This arm carries one motor of a folding camera quadcopter; we need 60,000 a year. Datum: hinge axis, z = 0 at the knuckle's underside, x toward the motor, +y the outer side.

- Hinge: 2.97 mm pin; its 5.2 mm collar sits at z = 16. From below, a 14.8 mm cam with a 5.4 mm bore slides on the arm, kept from turning by 1.9 mm notches at ±y. Its 7.6 mm spring pushes up at z = 12.2 with 65 N.
- Motor: axis (109.5, 6), 20.2 mm base at z = 11.8, M2 holes on a 12 mm circle, 23 mm bell.
- Ground: z = −38.2, under a 1 mm pad at (112.8, 8.9). An upright 3 × 26 mm antenna goes above it.
- Lamp board: 58 × 7 mm, top at z = 3.7, holes at (25, 3) and (77, 3), shining outward.
- Cover: 1.1 mm, closes the arm from below. Its two 1.7 mm thread-forming screws pass through the lamp board's holes into the arm.
- Six leads, up to 1.2 mm, leave upward beside the pin.
- The body stops the outer face at x = 3 to 12.

Lifting the craft puts 6.4 N on the motor.

Leads, lamp, spring and cam go in from below, so the arm is a channel open underneath, moulded in glass-filled nylon with 1.4 mm walls.

The lift gives at most 6.4 N × 109.5 mm = 0.70 N·m at the pin. The bush is therefore 15.5 mm long and reamed. A 2 mm cone on the knuckle thickens its roof from 1.8 to 3.8 mm there and ends under the pin's collar. Two ribs inside the knuckle guide the cam's notches.

The lamp's opening, from x = 27 to 76, weakens the outer wall. At its inner end the moment is 6.4 × 82 = 525 N·mm; on about 800 mm⁴, 9.6 mm from the neutral axis, that is 6 MPa.

The motor sits in a recess with a 1.6 mm floor and uses three of its screw holes. The outer wall is thicker where the body stops it. A tapering leg under the motor reaches the pad, and is hollow down to z = −30 for the antenna.

The part in CadQuery (millimetres):

```python
"""Right front arm."""

import math
import cadquery as cq

DRAFT = 0.7  # degrees, on all walls along a pull
SLOPE = math.tan(math.radians(DRAFT))
SHUT_OFF = 3  # degrees, on edges along which a mould's halves shut on each other
SHUT_SLOPE = math.tan(math.radians(SHUT_OFF))
PILOT = 1.35  # cored holes for M1.7 thread-forming screws
LEAD_IN = 0.4
CLEAR = 2.2  # M2
DECK_TOP = 37
FRONT_MOTOR = (109.5, -6)  # from the hinge: along the arm, and inward
KNUCKLE_R, KNUCKLE_H, ARM_LIFT, ARM_WALL = 9, 14, 1.2, 1.4
CONE_H, CONE_FOOT, CONE_TOP = 2, 12.8, 6  # a cone on the knuckle carries the arm's bending into the hinge pin
BUSH_TOP = KNUCKLE_H + CONE_H
POD_R = 11.8
FRONT_BEAM = [(0, -8.8, 0), (17, -10.8, 20), (84, -11, 0), (84.9, -11.9, 0), (104, -14.8, 0), (104, 3.4, 0), (20, 4, 30), (0, 8.8, 0)]
FRONT_POD_TOP, POD_FLOOR = 14.4, 1.6  # above the knuckle's underside
FRONT_LAMP = (27, 76)  # lamp window along the arm
LAMP_H, COVER_T = 4, 1.1
LAMP_PITCH = 52
LAMP_Y = -3
LAMP_Z = 2.9
LAMP_T = 0.8
LAMP_X = 51
LEG_TOP = [(108.8, -16, 0.6), (116.6, -14.6, 2.2), (116.6, -4.3, 1.5), (108.8, -4.3, 0.6)]
LEG_END = [(110, -13, 0.6), (115.6, -12.6, 1.6), (115.6, -4.9, 1.4), (110, -4.9, 0.6)]
LEG_AT, LEG_BORE = (112.8, -8.9), 30  # the leg is hollow, and holds an antenna
PAD_T = 1
PIN_BORE = 3
BUSH_D, BUSH_Z, KNUCKLE_ROOF = 5.2, 1.7, 1.8
KEY_R = 6.3
KEY_W = 1.7
WIRE_R, WIRE_ANGLE, WIRE_SLOT = 5.5, 50, (3.2, 5.4)
BASE_H = 2.6
MOTOR_PCD = 12  # four M2, three of them used


def oblong(x0, x1, y0, y1, r=0.0):
    return [(x0, y0, r), (x1, y0, r), (x1, y1, r), (x0, y1, r)]


def rim(corners, z=0.0, by=0.0):
    """The outline through corners (x, y, radius) at height z, moved inward by `by`."""
    if sum(a[0] * b[1] - a[1] * b[0] for a, b in zip(corners, corners[1:] + corners[:1])) < 0:
        corners = corners[::-1]
    points, bends = [cq.Vector(x, y, z) for x, y, _ in corners], []
    for k, point in enumerate(points):
        a = (point - points[k - 1]).normalized()
        b = (points[(k + 1) % len(points)] - point).normalized()
        turn = math.atan2(a.cross(b).z, a.dot(b))
        inward = cq.Vector(-a.y - b.y, a.x + b.x, 0).normalized()
        point = point + inward * (by / math.cos(turn / 2))
        r = corners[k][2] and max(corners[k][2] - math.copysign(1, turn) * by, 0.2)
        run, rise = r * math.tan(abs(turn) / 2), math.copysign(r / math.cos(turn / 2) - r, turn)
        bends.append((point - a * run, point + inward * rise, point + b * run) if r else (point,))
    edges = []
    for bend, following in zip(bends, bends[1:] + bends[:1]):
        if len(bend) > 1:
            edges.append(cq.Edge.makeThreePointArc(*bend))
        edges.append(cq.Edge.makeLine(bend[-1], following[0]))
    return cq.Wire.assembleEdges(edges)


def loft(*sections):
    return cq.Workplane(obj=cq.Solid.makeLoft(list(sections), True))


def prism(corners, z0, z1, draft=DRAFT, by=0.0):
    """The outline at z0, drawn to z1; its walls lean in by the draft."""
    return loft(rim(corners, z0, by), rim(corners, z1, by + abs(z1 - z0) * math.tan(math.radians(draft))))


def post(d, z0, z1, draft=DRAFT, at=(0, 0)):
    """A boss or a cored hole, d across at z0, that narrows toward z1."""
    h = abs(z1 - z0)
    top_r = d / 2 - h * math.tan(math.radians(draft))
    return cq.Workplane(obj=cq.Solid.makeCone(d / 2, top_r, h, cq.Vector(*at, z0), cq.Vector(0, 0, z1 - z0)))


def pod_quarter(z0, z1, by, inside, draft):
    """The part of a front pod that stands over the leg."""
    corner = prism(oblong(LEG_TOP[0][0], 125, -22, LEG_TOP[2][1], 0.6), z0, z1, draft, by)
    return corner.intersect(post(2 * (POD_R - inside), z0, z1, abs(draft), FRONT_MOTOR))


seat = FRONT_POD_TOP - BASE_H
pod_roof = seat - POD_FLOOR
roof, foot = KNUCKLE_H - KNUCKLE_ROOF, BUSH_Z - ARM_LIFT
motor_x, motor_y = FRONT_MOTOR

# An arm along +x from its hinge, open underneath; its outer face looks toward -y.
arm = (
    prism(FRONT_BEAM, 0, KNUCKLE_H)
    .union(post(2 * POD_R, 0, FRONT_POD_TOP, at=FRONT_MOTOR))
    .union(post(2 * KNUCKLE_R, 0, KNUCKLE_H))
)

# a flute along the back
flute = [(24, -8.4, 0.5), (84, -8.9, 0.5), (84, -5.6, 0.5), (24, -5.1, 0.5)]
arm = arm.cut(prism(flute, 16, KNUCKLE_H - 0.35, 1))

# hollow underside, and the motor's seat
over_channel = cq.Workplane(origin=(50, 0, KNUCKLE_H - ARM_WALL)).box(200, 60, 20, centered=(True, True, False))
channel = (
    prism(FRONT_BEAM, -7, 16, by=ARM_WALL - 7 * SLOPE)
    .cut(over_channel)
    .faces(">Z")
    .edges()
    .filter(lambda edge: abs(edge.tangentAt(0.5).x) > 0.3)
    .fillet(ARM_WALL / 2)
)
end_wall = post(2 * POD_R - 0.4, pod_roof, 20, -DRAFT, FRONT_MOTOR)
arm = arm.cut(channel.cut(end_wall))

# the wall is thicker where it meets the body's stop
arm = arm.union(prism([(1, -8.2, 0), (18, -10, 0), (13, -8, 0), (1, -6.4, 0)], COVER_T + 0.1, KNUCKLE_H - 1, -DRAFT))

cup = post(2 * (POD_R - ARM_WALL), 0, pod_roof, at=FRONT_MOTOR).faces(">Z").edges().fillet(ARM_WALL / 2)
arm = (
    arm.cut(cup)
    .cut(post(2 * (KNUCKLE_R - ARM_WALL), 0, roof))
    .cut(post(2 * (POD_R - ARM_WALL) - 0.2, FRONT_POD_TOP + 1, seat, 2, FRONT_MOTOR))
)

# the way of the motor's leads from its seat into the beam
arm = arm.cut(prism(oblong(motor_x - 15, motor_x - 7.4, motor_y - 2.5, motor_y + 2.5), -7, seat + 1.2))

motor_plane = cq.Workplane(origin=(motor_x, motor_y, seat - 3))
arm = arm.cut(motor_plane.polarArray(MOTOR_PCD / 2, 45, 180, 3).circle(CLEAR / 2).extrude(3))
arm = arm.cut(motor_plane.circle(3).extrude(3))

# the pin's bush and its cone, the cam's keys, the leads' slot and the cover's bosses
arm = (
    arm.union(cq.Workplane(obj=cq.Solid.makeCone(CONE_FOOT / 2, CONE_TOP / 2, CONE_H, cq.Vector(0, 0, KNUCKLE_H))))
    .union(cq.Workplane(origin=(0, 0, roof)).circle(KNUCKLE_R - 1).extrude(KNUCKLE_H - 1 - roof))
    .union(post(BUSH_D, foot, roof, -0.6))
)

# A rib in the knuckle, on which the cam slides; its end is pointed, to find the cam's notch.
cam_key = loft(*(
    rim(oblong(KEY_R + by, KNUCKLE_R - 0.8, -w / 2, w / 2), z)
    for z, w, by in ((roof, KEY_W + 0.18, -0.1), (1.6, KEY_W - 0.02, 0), (0.8, KEY_W - 0.8, LEAD_IN))
))
for angle in (-90, 90):
    arm = arm.union(cam_key.rotate((0, 0, 0), (0, 0, 1), angle))

boss_z = LAMP_Z + LAMP_T
lamp_screws = [(LAMP_X - LAMP_PITCH / 2, LAMP_Y), (LAMP_X + LAMP_PITCH / 2, LAMP_Y)]
for at in lamp_screws:
    arm = arm.union(post(3.7, boss_z, KNUCKLE_H - 0.7, -DRAFT, at))
    arm = arm.cut(post(PILOT + (9.6 - boss_z) * SLOPE, boss_z, 9.6, at=at))

pin_bore = (
    cq.Workplane("XZ")
    .polyline([
        (0, BUSH_TOP),
        (PIN_BORE / 2 + LEAD_IN, BUSH_TOP),
        (PIN_BORE / 2, BUSH_TOP - LEAD_IN),
        (PIN_BORE / 2, foot),
        (0, foot),
    ])
    .close()
    .revolve(360, (0, 0, 0), (0, 1, 0))
)
# The way of the leads up through the knuckle's roof and its cone.
lead_slot = prism(
    oblong(WIRE_R - WIRE_SLOT[0] / 2, WIRE_R + WIRE_SLOT[0] / 2, -WIRE_SLOT[1] / 2, WIRE_SLOT[1] / 2, 1.5),
    roof - 0.01, BUSH_TOP, -DRAFT,
).rotate((0, 0, 0), (0, 0, 1), WIRE_ANGLE)
arm = arm.cut(pin_bore).cut(lead_slot)

lean = (LAMP_H + 8) * SHUT_SLOPE  # the lamp window's ends lean by the shut-off angle
lamp_window = (
    cq.Workplane("XZ", origin=(0, -6.8, 0))
    .polyline([(FRONT_LAMP[0] - lean, -8), (FRONT_LAMP[1] + lean, -8), (FRONT_LAMP[1], LAMP_H), (FRONT_LAMP[0], LAMP_H)])
    .close()
    .extrude(7.2)
)
arm = arm.cut(lamp_window)

# a bevel along the outer edge
arm = arm.cut(prism([(20, -14, 0), (24, -10.75, 0), (80, -10.9, 0), (82, -14, 0)], KNUCKLE_H - 1, 15, -50))

# the leg, its bore and the antenna's notch
leg_length = DECK_TOP + ARM_LIFT - PAD_T
arm = arm.union(loft(rim(LEG_TOP), rim(LEG_END, -leg_length)))
arm = arm.union(pod_quarter(0, pod_roof + 0.2, 0, ARM_WALL / 2, -DRAFT))

x, y = LEG_AT
leg_bore = loft(
    rim(oblong(x - 2.3, x + 2.3, y - 4.2, y + 3, 1.5), ARM_WALL),
    rim(oblong(x - 1.6, x + 1.6, y - 2.8, y + 2.6, 1.2), -LEG_BORE),
).union(pod_quarter(seat, ARM_WALL, 1.1, ARM_WALL + 0.3, DRAFT))
antenna_notch = prism(oblong(107.6, 111, -8.4, -6), seat, 3, SHUT_OFF)
arm = arm.cut(leg_bore).cut(antenna_notch)

result = arm.mirror("XZ")
```
